- Short column that carries the deck frame of a 100 kg delivery robot on its lower shelf. Four in each robot, all alike.
- Datum: floor, midway between the drive wheels; x forward, mm.
- Shelf top at 103, underside of the deck frame at 197.5.
- Front pair at (220, ±72), under a cross tube 30 wide in x. Rear pair at (−220, ±100), under rails that cover y 90 to 120. The frame is of 30 x 20 x 2 steel tube.
- A slanting sheet wall passes ahead of the front pair, through (232, ±87) and (261, ±57). Stay behind it.
- Worst load: all 981 N over one post, or a 200 N sideways push on the frame.
- Indoors; 1,200 a year.

Nothing here needs more than a straight piece of the tube that the deck frame already uses, 30 x 20 x 2 in S235, sawn square to 94.5 mm and welded at both ends. One stock size serves the deck frame and its posts.

The load hardly troubles it. 981 N on a section of about 177 mm² is 5.5 MPa. If one post took the whole 200 N sideways as a cantilever, that would be 19 N m, under 20 MPa even across its narrow side.

The front pair stands with the 20 mm side along x. That leaves a 5 mm ledge under the cross tube on both sides for the weld, and keeps the post's front face at x 230, behind the slanting wall. The rear pair is turned by 90 degrees, with the long side along the rail. There are no holes, so the four are interchangeable.

The model, in build123d:

```python
"""Post, turned as in the front pair. The origin is the middle of its foot, on the shelf; z is up."""

from functools import cache
from build123d import *

DECK_TOP, DECK_T = 220, 2.5
FRAME_TOP = DECK_TOP - DECK_T
PAN_T = 3
TUBE_W, TUBE_H, TUBE_WALL, TUBE_R = 30, 20, 2, 3
RAIL_LOW = FRAME_TOP - TUBE_H
CASTER_H = 100
SHELF_TOP = CASTER_H + PAN_T


def tube_section(w, h, wall=TUBE_WALL, r=TUBE_R):
    with BuildSketch() as section:
        RectangleRounded(w, h, r)
        RectangleRounded(w - 2 * wall, h - 2 * wall, r - wall, mode=Mode.SUBTRACT)
    return section.sketch


@cache
def make_post():
    with BuildPart() as post:
        extrude(tube_section(TUBE_H, TUBE_W), RAIL_LOW - SHELF_TOP)
    return post.part


result = make_post()
```
